A steel pin, 4 mm across, sticks out level from the part of a swashplate that must not rotate. Your part keeps that pin from moving sideways and lets it run up and down. It stands on the outer face of a bearing plate, 18 mm wide and 10 mm high there, 54 mm from the mast's axis; the pin reaches 63 mm. Taking the plate's underside as zero, the pin rests at 49.5 mm. It moves 10 mm either way with up to 4° of fore-and-aft tilt, or 4 mm with up to 10°. Allow 20 N of side load. It works outdoors without regular greasing, and 120 are needed yearly.

The pin slides once or more with every control movement and gets no grease, so I choose acetal, which runs dry on steel. It is milled from plate, 5 mm thick, which leaves the pin 4 mm of spare length beyond it.

At the pin's outermost contact, 59 mm out, 4° of tilt adds 4.1 mm to the 10 mm of lift, and 10° adds 10.4 mm to 4. Either way the pin needs just over 14 mm. The slot lets its centre go 15 mm down and 17 mm up. Full lift with full tilt would not fit, and the brief doesn't ask for it. The slot is 4.15 mm wide, for 0.15 mm of play.

The guide is 74 mm high and 18 mm wide at its foot, narrowing to 12 mm at the top. A side load of 20 N at the top of the stroke bends the foot by about 1.1 N m, or 4 MPa, and the narrow strips beside the slot see about 10 MPa. Two M3 screws hold it.

CAD program (OpenSCAD, mm):

```openscad
// Swash guide, drawn lying flat: y runs up from the bearing plate's underside, z outward from the plate's outer face.

$fn = 96;

SPIDER_Z = 97.5;
SPIDER_T = 10;
SWASH_Z = 147;
GUIDE = [18, 74, 5];
GUIDE_SCREW_X = 5;
CLEAR = 3.4;  // M3

width = GUIDE[0];
height = GUIDE[1];
thick = GUIDE[2];

module outline(points, radius) {
    offset(r = radius)
        offset(delta = -radius)
            polygon(points);
}

// An upright slot, centred on the origin.
module slot(centres, d) {
    hull()
        for (y = [-centres / 2, centres / 2])
            translate([0, y])
                circle(d = d);
}

linear_extrude(thick)
    difference() {
        outline([
            [width / 2, 0], [width / 2, 24], [6, height],
            [-6, height], [-width / 2, 24], [-width / 2, 0]
        ], 2);

        translate([0, SWASH_Z - SPIDER_Z + 1])
            slot(32, 4.15);

        for (x = [-GUIDE_SCREW_X, GUIDE_SCREW_X])
            translate([x, SPIDER_T / 2])
                circle(d = CLEAR);
    }
```
